- Carries the circuit boards in a round underwater hull and leads their heat to its wall.
- Datum: hull axis, 126 mm behind the hull's front face; (across, aft, up).
- Hull: a slot on each side, 2.4 high, floor 12 below the axis, open from 49.5 to about 54 across. Slots run from −104 to 14 aft; the hull slides over from the front.
- Rear wall: flat ledge at 60 aft, from 41 to 52.4 off the axis, two M3 threads at ±13 across, 42.2 down. The way to it is a round bore of 49 radius, from 37 to 53 aft. Lead sockets crowd round it from 40 aft.
- Above: boards with M3 posts on 62 x 96 about −24 aft, and 36 x 32 about −108.
- Below: two boards of 66 x 68, posts on 56 x 58, about −76 and 2 aft.
- Leads cross from top to bottom near −65 aft.
- Dry; handling shocks. 1,500 a year.

Heat should run sideways through one sheet into the hull, so this is a flat 2 mm plate of 5052, laser cut and bent once; that alloy folds well.

Its wings reach 53.4 mm across and lie 3.9 mm deep in the slots over nearly all of their 118 mm. The sheet rests on the slot's floor, and the 0.4 mm above it takes heat paste. The wings' front corners are cut off at 45° so that the hull finds them as it slides on.

Behind 39 aft the plate narrows to a 34 mm tab, which leaves both sides free for the sockets' leads. The tab folds down, with a 2 mm inside radius, into a foot for the two M3 screws.

Sixteen 4.2 mm holes take pressed standoffs for boards on both faces. Two windows, 9 x 22, lie outside the boards' edges and pass the leads.

The model, in build123d:

```python
"""Tray."""

from build123d import *

BULKHEAD_LEDGE = (41, 60)
TRAY_Z, TRAY_T, TRAY_W, TRAY_FRONT, TRAY_NECK, TRAY_TAB, TRAY_FOOT = -10, 2, 76, -130, 39, 34, -45.4
TRAY_SCREWS = [(-13, -42.2), (13, -42.2)]
WING_X, WING_YS, WINDOW_AT, WINDOW_SIZE = 53.4, (-104, 14), (42.5, -65), (9, 22)  # the tray's wings, and the windows in them for the drivers' leads
MAIN_Y = -24
MAIN_HOLES = (62, 96)
VIDEO_Y = -108
VIDEO_HOLES = (36, 32)
DRIVER_YS = (-76, 2)
DRIVER_HOLES = (56, 58)
SIDES = [(1, 1), (-1, 1), (-1, -1), (1, -1)]


def grid(size):
    return [(a * size[0] / 2, b * size[1] / 2) for a, b in SIDES]


def frame(origin, z_dir, x_dir=None):
    return Plane(origin, x_dir, z_dir).location if x_dir else Plane(origin, z_dir=z_dir).location


def corners(profile):
    """The points of a half section (r, z); a third number chamfers that corner."""
    points = []
    for k, p in enumerate(profile):
        here = Vector(*p[:2])
        near = [Vector(*profile[i % len(profile)][:2]) for i in (k - 1, k + 1)]
        points += [here + (q - here).normalized() * p[2] for q in near] if len(p) > 2 else [here]
    return [(p.X, p.Y) for p in points]


def lathe(profile):
    """A half section turned about z."""
    return Solid.revolve(Face(Wire.make_polygon([(r, 0, z) for r, z in corners(profile)])), 360, Axis.Z)


def hole(at, along, d, depth, **more):
    """A drilled hole. ream: its finished size; sink: a countersink's diameter; spot: (diameter, depth) of a spot face."""
    return dict(at=Vector(at), along=Vector(along).normalized(), d=d, depth=depth, **more)


def drill(holes):
    tools = []
    for h in holes:
        r, depth, mouth = h.get("ream", h["d"]) / 2, h["depth"], h.get("tap", h.get("ream", h["d"])) / 2
        steps = [(mouth, h["tap_depth"]), (r, h["tap_depth"])] if "tap" in h else []
        top = [(h["sink"] / 2 + 0.2, -0.2), (mouth, h["sink"] / 2 - mouth)] if "sink" in h else [(mouth, -0.2)]
        top = [(h["spot"][0] / 2, -0.2), (h["spot"][0] / 2, h["spot"][1]), (mouth, h["spot"][1])] if "spot" in h else top
        tools.append(frame(h["at"], h["along"]) * lathe([(0, -0.2), *top, *steps, (r, depth), (0, depth + 0.3 * h["d"])]))
    if tools:
        add(tools, mode=Mode.SUBTRACT)


FORWARD = Vector(0, -1, 0)
at_y = lambda y, size: [(x, y + v) for x, v in grid(size)]
TOP_POSTS, LOW_POSTS = at_y(MAIN_Y, MAIN_HOLES) + at_y(VIDEO_Y, VIDEO_HOLES), [p for y in DRIVER_YS for p in at_y(y, DRIVER_HOLES)]
STANDOFF_D = 4.2
TRAY_BEND = 2
TRAY_BOLT = 3.4


def tray_plate():
    """The tray's flat part; the wings' front corners are cut off to lead into the slots."""
    (front, rear), lead_in = WING_YS, 6
    with BuildSketch() as plate:
        with Locations((0, (TRAY_FRONT + TRAY_NECK) / 2)):
            RectangleRounded(TRAY_W, TRAY_NECK - TRAY_FRONT, 3)
        Polygon((WING_X - lead_in, front), (WING_X, front + lead_in), (WING_X, rear), (-WING_X, rear), (-WING_X, front + lead_in), (lead_in - WING_X, front), align=None)
        with Locations((0, WINDOW_AT[1])), GridLocations(2 * WINDOW_AT[0], 0, 2, 1):
            RectangleRounded(*WINDOW_SIZE, 3, mode=Mode.SUBTRACT)
    return plate.face()


wall = BULKHEAD_LEDGE[1]
with BuildPart() as tray:
    with BuildSketch(Plane.YZ):
        Polygon((TRAY_NECK, TRAY_Z), (TRAY_NECK, TRAY_Z - TRAY_T), (wall - TRAY_T, TRAY_Z - TRAY_T), (wall - TRAY_T, TRAY_FOOT), (wall, TRAY_FOOT), (wall, TRAY_Z), align=None)
        fillet(vertices().sort_by_distance((wall, TRAY_Z))[0], TRAY_BEND + TRAY_T)
        fillet(vertices().sort_by_distance((wall - TRAY_T, TRAY_Z - TRAY_T))[0], TRAY_BEND)
    extrude(amount=TRAY_TAB / 2, both=True)
    with BuildSketch(Plane.XY.offset(TRAY_Z)):
        add(tray_plate())
        with Locations(*TOP_POSTS, *LOW_POSTS):
            Circle(STANDOFF_D / 2, mode=Mode.SUBTRACT)
    extrude(amount=-TRAY_T)
    drill([hole((x, wall, z), FORWARD, TRAY_BOLT, 3) for x, z in TRAY_SCREWS])

result = tray.part
```
